The leg-wheels of a 1.9 kg robot need grip. Each leg is a printed nylon crescent, and this part is its running surface. The leg's bed will be shaped to suit it.

- The outer face must follow two arcs, measured in mm from the leg's pivot: R48 about (37.4, 4.7) from 160.5 to 206 degrees, then R36 about (27.3, -1.9) to 261 degrees, with a 1.5 flat between.
- The leg is 20 wide.
- The robot must pull 10 N with about 16 N on its wheels, on vinyl, tile or wood. Its tail carries the rest of its 18.6 N: the mass centre lies some 40 behind the axle, the tail's foot 320.
- Both tips of the crescent also touch floor and step edges, and must grip there too.
- Neighbouring legs pass close by, so each tip may be 5 thick at most, this part included.
- Edges must not peel when dragged over a step.
- Twelve a year, with worn ones replaced by hand.

Pulling 10 N with about 16 N on the wheels takes a friction of 0.63. I choose natural rubber, which should give that on dry floors; it is still to be tested on each of them.

The shape is one strip of constant thickness, so it is cut from 1 mm sheet, 20 mm wide, and bent to shape. No mould is needed. A thin strip also leaves most of the crescent's depth to the stiffer nylon.

The strip doesn't stop where the running arcs end. It turns round heel and toe with an outside radius of 2 mm, through 165 degrees, so rubber meets the step's edge first and each tip is about 4 mm thick at its round end, growing to 4.9 mm at the strip's cut end, which leaves under 0.1 mm of the 5 allowed for glue and print. It then runs 4 mm further along the inner side. Both cut ends therefore lie away from the floor, where dragging can't lift them.

It slides onto the leg from the side and is glued. A printed leg can come out 0.2 mm too thick, which would take a tip past 5. So the strip is first pushed on dry and each tip measured at the cut end; where it is over 4.9 mm, the nylon under that end is filed down before gluing.

The part in build123d (millimetres):

```python
"""Tread. Lies as on its leg"""

import math
from build123d import *

LEG_W = 20
TREAD_CENTRE, TREAD_R, TREAD_FLAT = (37.4, 4.7), (48, 36), 1.5  # two arcs, from heel to toe, with a short flat between
TREAD_ANGLES = (160.5, 206, 261)
TREAD_T = 1  # the rubber lies flush in the leg's outline
TIP_R, TIP_WRAP, TREAD_TAB = 2, 165, 4


def polar(centre, radius, angle):
    return centre[0] + radius * math.cos(math.radians(angle)), centre[1] + radius * math.sin(math.radians(angle))


TREAD_CENTRES = TREAD_CENTRE, polar(polar(TREAD_CENTRE, TREAD_R[0] - TREAD_R[1], TREAD_ANGLES[1]), TREAD_FLAT, TREAD_ANGLES[1] + 90)


def tread_line(depth=0, more=0):
    """The tread's face, so deep under it and so much longer at both ends; with those ends, the heel's first."""
    heel, joint, toe = TREAD_ANGLES
    ends = []
    with BuildLine() as line:
        first = CenterArc(TREAD_CENTRES[0], TREAD_R[0] - depth, heel, joint - heel)
        second = CenterArc(TREAD_CENTRES[1], TREAD_R[1] - depth, joint, toe - joint)
        Line(first @ 1, second @ 0)
        for start, centre, radius, angle, way in zip((first @ 0, second @ 1), TREAD_CENTRES, TREAD_R, (heel, toe), (-1, 1)):
            tip_centre = polar(polar(centre, radius - TIP_R, angle), TREAD_FLAT, angle + 90 * way)
            tip = CenterArc(tip_centre, TIP_R - depth, angle, way * TIP_WRAP)
            Line(start, tip @ 0)
            ends.append(PolarLine(tip @ 1, TREAD_TAB + more, angle + way * (TIP_WRAP + 90)) @ 1)
    return line.edges(), *ends


(outer, *outer_ends), (inner, *inner_ends) = tread_line(), tread_line(TREAD_T)
with BuildPart() as tread:
    with BuildSketch():
        with BuildLine():
            add([*outer, *inner])
            for ends in zip(outer_ends, inner_ends):
                Line(*ends)
        make_face()
    extrude(amount=LEG_W / 2, both=True)

result = tread.part
```
